The spinning torso of a toy robot stands on this part, which also fills the gap between base and torso; heights are from the play floor, radii from the waist axis. The base closes round it from front and rear, with a flat deck ring at 71.3 mm out to radius 16 mm, and 19.6 mm openings in the deck and in a shelf whose underside lies at 64.9 mm. The torso also closes round it from front and rear. Its floor, with a 19.7 mm hole, is at 77.5 mm; inside, ribs 10 to 11 mm to the left and right have slots 7.1 mm wide, from 80.5 to 82.8 mm. A 15 mm clutch disc, at 64.5 to 66.5 mm and lifting 0.7 mm, drives it through four notches 1.8 mm wide that reach in to radius 5.8 mm. A child may push from any side with 30 N at 115 mm. The moulds have no side slides.

Because the base closes round the collar, its catches can be solid and need not flex. The side push makes 30 × 44 = 1,320 N·mm. The ring's edge and the far catch stand about 26.5 mm apart, so one catch holds 50 N. It is 10 mm wide and 2.4 mm thick, and bends at about 10 MPa, low for ABS.

The weight rests on a narrow ring of 14.6 to 15.6 mm radius, and a 19.4 mm hub turns in the two openings. The skirt, 48 mm across, hides the ring and stays 0.1 mm higher, so it doesn't rub.

Two ears, 7 mm wide and 2 mm thick, fit the torso's slots and turn it. Windows in the top let the mould's two sides form the ears and the catches without slides.

Inside the hub, four 1.6 mm keys drive the clutch disc and let it lift. Their lower ends are pointed, so they find the notches as the collar is lowered over the clutch.

CAD program (CadQuery, mm):

```python
"""Waist collar."""

import math
import cadquery as cq


def both(half):
    """An outline from its half at +x."""
    return [*half, *((-x, y) for x, y in reversed(half) if x)]


def rect(x0, x1, y0, y1):
    return [(x0, y0), (x1, y0), (x1, y1), (x0, y1)]


def slope(angle):
    return math.tan(math.radians(angle))


thin_wall = 1
rib = 0.95
shut_draft = 2.5
rib_draft = 0.6
collar_bottom, collar_top, collar_r, collar_top_r = 71.4, 77.4, 24.2, 22.6
collar_steps, collar_notch = (-115, -65, 0, 65, 115, 180), (-90, 0.8)
collar_bands = [(72.6, 74.3, 6.5, 0.7), (74, 75.7, 8, 0.35)]  # top, top and half width of its steps, relief
tower_r, tower_bottom, tower_top, well_r = 9.7, 62.2, 82.6, 8.3  # the collar's hub turns in the base
thrust_r, thrust_top = 14.6, 71.3  # the collar stands on a ring
catch_top, catch = 64.6, both([(5, 7), (5, 12), (2, 13)])  # two catches under a shelf of the base hold it down
ear_r, ear_width, ear_bottom = 13, 7, 80.6  # two ears hold the torso on it
clutch_keys = 4
key_r = 6
key_width = 1.6
key_top = 69
collar_ribs = 4


def prism(points, z0, z1, lean=0, inset=0):
    """The outline at z0, drawn to z1; it narrows on the way by the angle lean, or widens if that is negative."""
    if lean < 0:
        return prism(points, z1, z0, -lean, inset + abs(z1 - z0) * slope(lean))
    drawn = cq.Workplane("XY").polyline(points).close()
    if inset:
        drawn = drawn.offset2D(-inset, "intersection")
    drawn = drawn.extrude(abs(z1 - z0), taper=lean)
    return (drawn if z1 > z0 else drawn.mirror("XY")).translate((0, 0, z0))


def rod(z0, z1, d, lean):
    """A round feature up the z axis, d across at z0."""
    length = z1 - z0
    return cq.Workplane(obj=cq.Solid.makeCone(d / 2, d / 2 - length * slope(lean), length, cq.Vector(0, 0, z0)))


def upright(profile):
    """A body of revolution about z from its outline (radius, z)."""
    return cq.Workplane("XZ").polyline(profile).close().revolve(360, (0, 0, 0), (0, 1, 0))


def around(body, count, start=0):
    """Copies of a body, evenly turned about z."""
    return body.newObject(
        [body.val().rotate((0, 0, 0), (0, 0, 1), start + i * 360 / count) for i in range(count)]
    )


def collar_band(top, step_top, step_half, proud, more_steps=()):
    """A raised band round the collar's skirt, with steps in its upper edge."""
    foot, inner = collar_r - collar_bands[0][3], collar_top_r - 0.5
    lean = (foot - collar_top_r) / (collar_top - collar_bottom)
    skirt = [
        (inner, collar_bottom),
        (foot + proud, collar_bottom),
        (foot + proud - lean * (step_top - collar_bottom), step_top),
        (inner, step_top),
    ]
    band = cq.Workplane("XY", origin=(0, 0, collar_bottom)).circle(1.5 * collar_r).extrude(top - collar_bottom)
    for angle, half in [*((angle, step_half) for angle in collar_steps), *more_steps]:
        step = (
            cq.Workplane("YZ", origin=(tower_r, 0, 0))
            .polyline(both([(half + 1.5, top - 0.1), (half, step_top)]))
            .close()
            .extrude(collar_r + 5 - tower_r)
        )
        band = band.union(step.rotate((0, 0, 0), (0, 0, 1), angle))
    return band.intersect(upright(skirt))


def ear():
    return rect(tower_r - 1, ear_r, -ear_width / 2, ear_width / 2)


def ear_windows():
    hub = rod(collar_top - 2, tower_top, 2 * tower_r + 0.02, -rib_draft)
    return around(prism(ear(), ear_bottom, collar_top - 2, -shut_draft).cut(hub), 2)


def catch_windows():
    """Above each catch the hub narrows upward, and everywhere else below the collar's top downward."""
    foot = tower_r - (collar_top - thin_wall - catch_top) * slope(rib_draft)
    window = prism(catch, catch_top, tower_top, -shut_draft).cut(rod(catch_top, tower_top, 2 * foot, rib_draft))
    return around(window, 2)


def collar_well():
    """The hub's bore, narrowest at the top of its keys."""
    return upright([(0, tower_bottom), (well_r + 0.07, tower_bottom), (well_r, key_top), (well_r + 0.13, tower_top), (0, tower_top)])


under, foot = collar_top - thin_wall, collar_r - collar_bands[0][3]
profile = [
    (0, tower_bottom), (tower_r - (under - tower_bottom) * slope(rib_draft), tower_bottom), (tower_r, under),
    (thrust_r - 0.1, under), (thrust_r, thrust_top), (thrust_r + thin_wall, thrust_top), (thrust_r + thin_wall + 0.1, under),
    (collar_top_r - thin_wall, under), (foot - thin_wall, collar_bottom),
    (foot, collar_bottom), (collar_top_r, collar_top), (tower_r, collar_top),
    (tower_r - (tower_top - collar_top) * slope(rib_draft), tower_top), (0, tower_top),
]
key = rect(key_r, well_r + 0.8, -key_width / 2, key_width / 2)

collar = (
    upright(profile)
    .edges("%CIRCLE")
    .filter(lambda e: abs(e.radius() - collar_top_r) < 0.01)
    .fillet(0.5)
)
collar = collar.union(collar_band(*collar_bands[0])).union(collar_band(*collar_bands[1], [collar_notch]))
collar_rib = prism(rect(tower_r - 0.5, collar_top_r - 0.2, -rib / 2, rib / 2), collar_bottom + 1, under, -rib_draft)
collar = (
    collar.union(around(collar_rib, collar_ribs, 180 / collar_ribs))
    .union(around(prism(ear(), collar_top, tower_top, rib_draft), 2))
    .union(around(prism(catch, tower_bottom, catch_top), 2))
    .cut(ear_windows())
    .cut(catch_windows())
    .cut(collar_well())
)

# Keys for the driven clutch disc, pointed below
point = tower_bottom + 1.2
for part in (
    prism(key, key_top, point, rib_draft),
    prism(key, point, tower_bottom + 0.2, 20, (key_top - point) * slope(rib_draft)),
):
    collar = collar.union(around(part, clutch_keys, 180 / clutch_keys))

result = collar
```
